- Passes a finger's press through a robot's round shell to a small switch inside.
- Distances run along the button's axis from the plane of the ball's centre, outward; the axis lies 6.7 mm above that centre.
- Shell: 6.4 mm hole; outside radius 47.5 about the ball's centre. The button ends flush. The hole is split level with its axis: its lower half is in a white PC-ABS shell, its upper half in a black PC band that is fitted after the button.
- Seat inside: a pocket from 41.8 to 43.4, 9.8 wide, its floor 3.2 below the axis, open above. Its outer wall has a gap 6.6 wide. The button is laid in from above.
- Switch: knob tip at 39.85, on the axis, 1.7 wide and 0.8 high; 0.25 travel, 1.6 N. Its spring is the only return.
- Way to the switch: a slot 2.8 wide, from 0.7 below the axis to a circuit board 0.7 above it.
- A hard push must not crush the switch.
- 100,000 a year.

One moulded piece of white PC-ABS does it, matching the shell round its lower half; the band above is black. The head is 6 mm across, 0.2 mm clear all round, and its face follows the ball.

A flange 9.4 mm wide and 0.95 mm thick keeps it from falling out: it is wider than the seat's gap. In the 1.6 mm pocket it can move 0.65 mm. The stroke ends on the closed switch, after 0.4 mm. The pocket backs the flange only if the switch yields another 0.25 mm, so a hard push is still to be tested.

A stem, 2.6 x 1.2 mm, reaches in to 40.0 mm and stops 0.15 mm short of the knob. With 0.1 mm of play in its slot, it also guides the button at a second place, so the head tilts by about 3 degrees at most. Its upper tip is chamfered, because the switch comes down past it with the board.

The head is cored from behind, above and below the stem's rib, to avoid a thick lump that would sink.

The part in build123d (millimetres):

```python
"""Power button. It is guided by its hole and, 6 mm further in, by its stem; the switch's spring returns it."""

from build123d import *

BALL_R = 47.5
WALL = 1.8
ROOM_R = BALL_R - WALL
DRAFT = 0.6
BUTTON_Z = 6.7
BUTTON_D = 6
BUTTON_SEAT_Y, BUTTON_FLANGE_W, BUTTON_FLANGE_H, BUTTON_FLANGE_T = 43.4, 9.4, 6.2, 0.95
STEM_W = 2.6
STEM_H = 1.2
STEM_L = 2.45
FRONT = Plane.XZ  # its height counts toward -y; the button points outward to +y, so its heights are negative


def drafted(outline, foot, tip, plane=Plane.XY, mode=Mode.ADD):
    """A wall, boss or pocket on an outline: full size at its foot, drawn in toward its tip."""
    faces = [plane.offset(foot).location * (face if (face.normal_at().Z > 0) == (tip > foot) else -face) for face in outline.faces()]
    return extrude(faces, amount=abs(tip - foot), taper=DRAFT, mode=mode)


def oblong(x0, x1, y0, y1, corner=0):
    with BuildSketch() as outline:
        with Locations(((x0 + x1) / 2, (y0 + y1) / 2)):
            Rectangle(abs(x1 - x0), abs(y1 - y0))
        if corner:
            fillet(outline.vertices(), corner)
    return outline.sketch


def rounds(places, d):
    with BuildSketch() as outline:
        with Locations(*places):
            Circle(d / 2)
    return outline.sketch


def polygon(points):
    """A face that looks up, whichever way round its corners are given."""
    face = Face(Wire.make_polygon(points))
    return face if face.normal_at().Z > 0 else Face(Wire.make_polygon(points[::-1]))


def straight(outline, start, end, plane=Plane.XY, mode=Mode.ADD):
    """An outline drawn from one height to another without draft: short walls, pin holes and seats."""
    return extrude([plane.offset(start).location * face for face in outline.faces()], amount=abs(end - start), dir=plane.z_dir * (end - start), mode=mode)


back, tip = BUTTON_SEAT_Y - BUTTON_FLANGE_T, BUTTON_SEAT_Y - BUTTON_FLANGE_T - STEM_L
low, high = BUTTON_Z - STEM_H / 2, BUTTON_Z + STEM_H / 2
with BuildPart() as button:
    drafted(rounds([(0, BUTTON_Z)], BUTTON_D), -BUTTON_SEAT_Y, -BALL_R - 1, FRONT)
    Sphere(BALL_R, mode=Mode.INTERSECT)
    w, h = BUTTON_FLANGE_W / 2, BUTTON_FLANGE_H / 2
    straight(oblong(-w, w, BUTTON_Z - h, BUTTON_Z + h, 1), -BUTTON_SEAT_Y, -back, FRONT)
    # It is cored from behind, above and below the rib that carries its stem
    straight(rounds([(0, BUTTON_Z)], BUTTON_D - 2.2) - oblong(-w, w, low, high), -back, 0.3 - ROOM_R, FRONT, Mode.SUBTRACT)
    straight(polygon([(back, low), (tip, low), (tip, high - 0.35), (tip + 0.35, high), (back, high)]), -STEM_W / 2, STEM_W / 2, Plane.YZ)  # the chamfer lets the switch's knob down past it

result = button.part
```
